Operators turn this part to set a dispensing valve, with gloves on. It also backs the closing spring. Zero is the top face of the sleeve that it is fixed to, in mm.

- Sleeve: 15.9 outside at the top, bore 12 H7 down to 10.3 below zero, then 8.5. Its outer thread starts 5.1 below zero and must not be swollen tight.
- A loose scale ring, 23 across, lies round the sleeve's top and must be kept from lifting off.
- Spring: 8 outside. Its upper end must be held at 1.5 below zero, where it pushes up with 59.5 N at most.
- The join must carry that force and the hand's torque for good.
- Air behind the piston must escape through the middle, and a screwdriver blade 3.5 wide must pass.
- Diameter 30 at most.
- 2,000 a year.

A press fit needs no extra part, and nothing can work loose. The boss is turned to 12.04 mm, js8, over its upper 6 mm. In the 12 H7 bore it is never less than 0.008 mm tight, which should hold several times the spring's 59.5 N; a pull test will confirm it. Further down the boss is an 11.9 mm pilot, which starts the press straight and puts no pressure behind most of the thread.

A pocket 8.5 mm wide and 8.5 mm deep takes the spring, with its flat floor 1.5 mm below the sleeve's top. A 4 mm hole above it lets the air out and the screwdriver in.

The head is 24 mm across and 4 mm high, so it covers the scale ring. Its rim has 54 straight vees, 0.75 mm deep, cut with a stock hob for grip. The material is stainless 303.

The model, in FreeCAD:

```python
"""Knob."""

from math import radians, tan

import FreeCAD as App
import Part
from FreeCAD import Vector

BODY_D = 24
EDGE = 0.3  # broken edges
PLAY = 0.1  # off the pilot's diameter, so that it enters the bore freely
KNOB_H, KNOB_EDGE = 4, 0.5
KNURL_TEETH, KNURL_DEPTH, KNURL_ROOT, KNURL_ANGLE = 54, 0.75, 0.25, 68  # straight vees with sharp crests; their angle is the stock hob's
PLUG_D, PLUG_L = 12, 10
PRESS_L, PLUG_TIGHT = 6, 0.04  # about H7/s8 in the sleeve's bore; further down the boss is only a pilot
POCKET_D, POCKET_L, KNOB_HOLE = 8.5, 8.5, 4

r, plug, pocket, hole = BODY_D / 2, (PLUG_D + PLUG_TIGHT) / 2, POCKET_D / 2, KNOB_HOLE / 2
pilot, seat = (PLUG_D - PLAY) / 2, POCKET_L - PLUG_L
root, mouth = KNURL_ROOT / 2, KNURL_ROOT / 2 + KNURL_DEPTH * tan(radians(KNURL_ANGLE / 2))

origin, axis = Vector(0, 0, 0), Vector(0, 0, 1)

profile = [
    (pocket, -PLUG_L), (pilot - KNOB_EDGE, -PLUG_L), (pilot, -PLUG_L + KNOB_EDGE),
    (pilot, -PRESS_L - EDGE), (plug, -PRESS_L),
    (plug, 0), (r - KNOB_EDGE, 0), (r, KNOB_EDGE),
    (r, KNOB_H - KNOB_EDGE), (r - KNOB_EDGE, KNOB_H),
    (hole + EDGE, KNOB_H), (hole, KNOB_H - EDGE), (hole, seat), (pocket, seat),
]
points = [Vector(x, 0, z) for x, z in profile]
knob = Part.Face(Part.makePolygon(points + points[:1])).revolve(origin, axis, 360)

bottom = r - KNURL_DEPTH
points = [Vector(bottom, root, 0), Vector(bottom, -root, 0), Vector(r, -mouth, 0), Vector(r, mouth, 0)]
vee = Part.Face(Part.makePolygon(points + points[:1])).extrude(Vector(0, 0, KNOB_H))
knurl = Part.makeCompound([vee.rotated(origin, axis, i * 360 / KNURL_TEETH) for i in range(KNURL_TEETH)])

result = knob.cut(knurl)
Part.show(result)
```
